- The removable roof of a chiller cabinet in a clean room. It closes the top and may come off only with a tool.
- Datum: x forward from the cabinet's rear plane, y from the centreline, z down from the roof plane.
- Frame rails: outer faces at y ±206.3, with M4 nuts at x 45, 525 and 1,005, z 10.
- Rear wall: outer face at x 1.2, with M4 nuts at y ±137, z 10.
- Side panels: outer faces at y ±207.5, upper edges at z 16.6.
- Front cover: begins at x 1,050, flush with the roof.
- Earth lead: plugs onto a bought 6.3 tab, spot-welded under the roof at x 500, y -45. The tab reaches down to z 12.
- A motor draws its cooling air at z 34, so the inside must stay open there.
- It carries only itself, and is wiped clean.
- 400 a year.

Since the roof carries only itself, 1.21 sheet of DC01 is enough, laser-cut, folded and powder-coated for wiping.

Flanges 16 deep on both sides and at the rear stiffen it and lap the rails and the rear wall. They stop 0.6 above the side panels, so a panel can be fitted without scraping its neighbour. The front edge has no flange. It ends at x 1,049.4, 0.6 short of the front cover.

All screws go in from the sides and rear through 4.5 holes, 10 below the roof. The top stays free of heads and screw holes where liquid could enter. Two ways in remain. The bends leave a relief 2.4 square open at each rear corner, which must be welded shut and ground flush before coating. The model still has these corners open. The 0.6 seam at the front cover stays open above the electrical gear, so the roof is wiped with a damp cloth, never a wet one. Three screws a side and two at the rear match the nuts.

Between its screws the rear flange is cut back to 6. That much remains so that the die still holds the sheet while it is bent. There are no ribs underneath, which leaves the space over the motor's air intake open.

Powder coat insulates, so the screws alone are no sure earth. The earth tab is welded on before coating, and its blade is masked. The program leaves the tab out.

The part in FreeCAD (millimetres):

```python
"""Top panel. z = 0 is the roof, and z runs up; x = 0 is the cabinet's middle, 540 in front of its rear plane."""

import FreeCAD as App
import Part
from FreeCAD import Vector
from math import cos, radians, sin

X, Y, Z = Vector(1, 0, 0), Vector(0, 1, 0), Vector(0, 0, 1)
SIDES = (-1, 1)  # left (-y) and right (+y)
T_SKIN = 1.21
CLEAR = {3: 3.4, 4: 4.5, 5: 5.5, 6: 6.6, 8: 9}
LENGTH, WIDTH, HEIGHT = 1080, 415, 1075
REAR = -LENGTH / 2
HALF = WIDTH / 2
SEAM = 0.6
SEAM_X = 510
ROOF_EDGE = HEIGHT - 16
MIDDLE = (REAR + SEAM_X) / 2
ROOF_SCREW_Z, ROOF_SCREW_Y = HEIGHT - 10, 137
ROOF_SCREW_X = [MIDDLE + k * 480 for k in (-1, 0, 1)]


def block(xs, ys, zs):
    """A box between three pairs of coordinates."""
    size = [abs(b - a) for a, b in (xs, ys, zs)]
    return Part.makeBox(*size, Vector(min(xs), min(ys), min(zs)))


def rods(d, starts, way, length):
    """Cylinders that run from each start along way."""
    return [Part.makeCylinder(d / 2, length, Vector(*start), way) for start in starts]


def bend(centre, out, run, t):
    """A quarter tube along run, that turns the sheet from the top down to the side that faces out."""
    def point(r, angle):
        a = radians(angle)
        return centre + out * (r * cos(a)) + Z * (r * sin(a))

    edges = [
        Part.Arc(point(2 * t, 0), point(2 * t, 45), point(2 * t, 90)),
        Part.LineSegment(point(2 * t, 90), point(t, 90)),
        Part.Arc(point(t, 90), point(t, 45), point(t, 0)),
        Part.LineSegment(point(t, 0), point(2 * t, 0)),
    ]
    return Part.Face(Part.Wire([e.toShape() for e in edges])).extrude(run)


depth, screw = HEIGHT - ROOF_EDGE, ROOF_SCREW_Z - HEIGHT

# The flat web ends where the bends begin
rear, front = REAR + 2 * T_SKIN, SEAM_X - SEAM
side = HALF - 2 * T_SKIN
reach = T_SKIN - 0.2  # corners close to 0.2 over a relief
leg = (-depth, -2 * T_SKIN)

web = block((rear, front), (-side, side), (-T_SKIN, 0))
flanges = [
    bend(Vector(rear, -side, -2 * T_SKIN), Vector(-1, 0, 0), Y * (2 * side), T_SKIN),
    block((REAR, REAR + T_SKIN), (-side - reach, side + reach), leg),
]
for s in SIDES:
    flanges += [
        bend(Vector(rear, s * side, -2 * T_SKIN), Vector(0, s, 0), X * (front - rear), T_SKIN),
        block((rear - reach, front), (s * (HALF - T_SKIN), s * HALF), leg),
    ]
panel = web.multiFuse(flanges).removeSplitter()

# the rear flange is cut back between its screws, to 6 for the die
outline = [(-118, -depth), (118, -depth), (114, 4 - depth), (114, -6), (-114, -6), (-114, 4 - depth)]
points = [Vector(REAR, y, z) for y, z in outline]
notch = Part.Face(Part.makePolygon(points + points[:1])).extrude(X * T_SKIN)

holes = rods(CLEAR[4], [(x, -HALF, screw) for x in ROOF_SCREW_X], Y, WIDTH)
holes += rods(CLEAR[4], [(REAR, s * ROOF_SCREW_Y, screw) for s in SIDES], X, T_SKIN)

result = panel.cut([notch] + holes).removeSplitter()
Part.show(result)
```
